The drive that bends a robot's waist sits partly sunk in an opening of the pelvis plate. One part, five a year, must hang from that plate and carry the drive from below.

Take the middle of the drive's foot face as datum, x forward and z up.
- Drive: foot 60 long in x, from y = −14 to 10, M6 threads at x = ±24, a 5 mm dowel in the middle standing out by 5. Its body is 74 mm across, about an axis at z = 40.
- Pelvis plate: 8 mm thick, underside at z = 24, opening 82 long in x, holes for M6 at x = ±50.
- Load at the drive's axis: up to 64 N m about it, a rearward pull of 1.4 kN from balance springs, and 180 N of weight.
- The drive's screws go in from underneath.

The part must pass under the drive and come up on both sides, which makes it a U. I mill it from one 6061-T6 block, 116 × 37 × 28, so there is no joint in the load's path.

The gap is 82 mm wide, in line with the plate's opening, and leaves 4 mm on each side of the 74 mm drive. Its lower corners have a 6 mm radius. The floor is 13 thick and has two clearance holes for M6 and a reamed hole for the dowel.

Each upright is 17 wide, enough for an M6 thread 14 deep in its top. At that joint the load is 64 + 1.4 × 16 = 86 N m. Over screws 100 mm apart this is about 860 N, and with half the weight 950 N on the worse one, which M6 carries easily.

CAD program (FreeCAD, mm):

```python
"""Waist saddle. Hangs under the pelvis plate and carries the waist pitch drive."""

import FreeCAD as App
import Part
from FreeCAD import Vector

WAIST_Z = 92
SLIP = 0.03  # off a pilot or a pin that is pushed in by hand
EDGE = 0.4  # lead-in and edge break on turned pieces
PITCH = {2: 0.4, 2.5: 0.45, 3: 0.5, 4: 0.7, 5: 0.8, 6: 1.0, 8: 1.25}
CLEARANCE = {2: 2.4, 2.5: 2.9, 3: 3.4, 4: 4.5, 5: 5.5, 6: 6.6, 8: 8.4}
PELVIS_PLATE_Z = 76
SADDLE_HALF, SADDLE_SCREW, SADDLE_WIDE, WAIST_CUT = 58, 50, 28, (82, 94)
BLOCK_T = 13
DRIVE_FOOT = 40
DRIVE_FOOT_SCREW = 24
DOWEL_D = 5
DOWN = Vector(0, 0, -1)


def passage(at, screw, depth):
    """Clearance hole for that screw."""
    return [Part.makeCylinder(CLEARANCE[screw] / 2, depth + 1, at, DOWN)]


def core_drill(at, core, deep):
    """The drill that goes ahead of a tap or a reamer, with its point."""
    return [
        Part.makeCylinder(core / 2, deep, at, DOWN),
        Part.makeCone(core / 2, 0, 0.3 * core, at + DOWN * deep, DOWN),
    ]


def tapped(at, d, depth):
    """A tapped hole, cut at the thread's outer diameter."""
    core, deep = round(d - PITCH[d], 2), depth + 2.5 * PITCH[d]
    return [Part.makeCylinder(d / 2, depth, at, DOWN), *core_drill(at, core, deep)]


def reamed(at, d, depth):
    """A reamed hole with a lead-in."""
    r, mouth = d / 2, round(d + 2 * EDGE, 1) / 2
    return [
        Part.makeCone(mouth, r, mouth - r, at, DOWN),
        Part.makeCylinder(r, depth, at, DOWN),
        *core_drill(at, round(d - 0.2, 1), depth + 1),
    ]


SADDLE_RISE = PELVIS_PLATE_Z - (WAIST_Z - DRIVE_FOOT)

saddle = Part.makeBox(2 * SADDLE_HALF, SADDLE_WIDE, BLOCK_T + SADDLE_RISE, Vector(-SADDLE_HALF, -SADDLE_WIDE / 2, -BLOCK_T))

waist = Part.makeBox(WAIST_CUT[0], SADDLE_WIDE, 2 * SADDLE_RISE, Vector(-WAIST_CUT[0] / 2, -SADDLE_WIDE / 2, 0))
floor_edges = [e for e in waist.Edges if abs(e.CenterOfMass.z) < 0.001 and abs(e.Length - SADDLE_WIDE) < 0.001]
saddle = saddle.cut(waist.makeFillet(6, floor_edges))

holes = reamed(Vector(0, 0, 0), DOWEL_D + SLIP, 6)
for s in (-1, 1):
    holes += passage(Vector(s * DRIVE_FOOT_SCREW, 0, 0), 6, BLOCK_T)
    holes += tapped(Vector(s * SADDLE_SCREW, 0, SADDLE_RISE), 6, 14)
for hole in holes:
    saddle = saddle.cut(hole)

result = saddle.removeSplitter()
Part.show(result)
```
